The outer glass of an oven door is held at the top by the handle's screws. Its bottom edge must be held to the door's inner panel without any hole in the glass. Datum: the glass's rear face and the inside of the panel's bottom wall.

- The glass is 751 x 556 x 4 and weighs 4.2 kg. Its lower edge is 1 mm above the datum.
- The bottom wall has two 4 mm holes, 14 mm behind the glass, at 220 mm either side of the middle, open from below.
- Hinge channels start 326 mm either side of the middle.
- Cooling air enters through slots 37 mm behind the glass, from 6 to 18 mm up. Keep them clear.
- The window starts 87 mm up; nothing may show in it.
- This is the door's coolest place, in the incoming air.
- 40,000 a year.

With no holes allowed, the glass has to be bonded, and the incoming air keeps this edge cool enough for silicone. An angle does the rest: one leg on the glass, the other on the panel's bottom wall.

It is 600 long, which fits between the hinge channels. The upright leg is 29 high and gives over 15,000 mm² of bond. Even the whole 41 N weight of the glass would load that by only 0.003 MPa, and the leg ends far below the window.

The foot reaches 24 mm back and lies flat on the wall, below the air slots. Two 2.7 mm pilot holes take tapping screws from underneath, so the glass can be taken off again without cutting the bond.

It is blanked from 1.5 mm galvanised steel, folded and powder coated.

The part in CadQuery (millimetres):

```python
"""Glass rail. The origin is midway along it, 14 mm behind the glass's rear face and 11 mm above
the inside of the panel's bottom wall; y points away from the glass, z up."""

import cadquery as cq

T = 1  # all sheet, unless a piece has a gauge of its own
BRACKET_T = 1.5
MEDIUM = 3.5  # tapping screws
PILOT = {MEDIUM: 2.7}
DOOR_LOW = -12
GLASS_IN = -14
RAIL_SCREWS = [(-220, 0), (220, 0)]

# Bent sheet of inside radius BRACKET_T
rail = (
    cq.Workplane("YZ")
    .moveTo(GLASS_IN, 18)
    .lineTo(GLASS_IN, DOOR_LOW + T + 2 * BRACKET_T)
    .tangentArcPoint((2 * BRACKET_T, -2 * BRACKET_T))
    .lineTo(10, DOOR_LOW + T)
    .lineTo(10, DOOR_LOW + T + BRACKET_T)
    .lineTo(GLASS_IN + 2 * BRACKET_T, DOOR_LOW + T + BRACKET_T)
    .tangentArcPoint((-BRACKET_T, BRACKET_T))
    .lineTo(GLASS_IN + BRACKET_T, 18)
    .close()
    .extrude(300, both=True)
)

pilots = (
    cq.Workplane("XY", origin=(0, 0, DOOR_LOW))
    .pushPoints(RAIL_SCREWS)
    .circle(PILOT[MEDIUM] / 2)
    .extrude(-DOOR_LOW)
)

result = rail.cut(pilots)
```
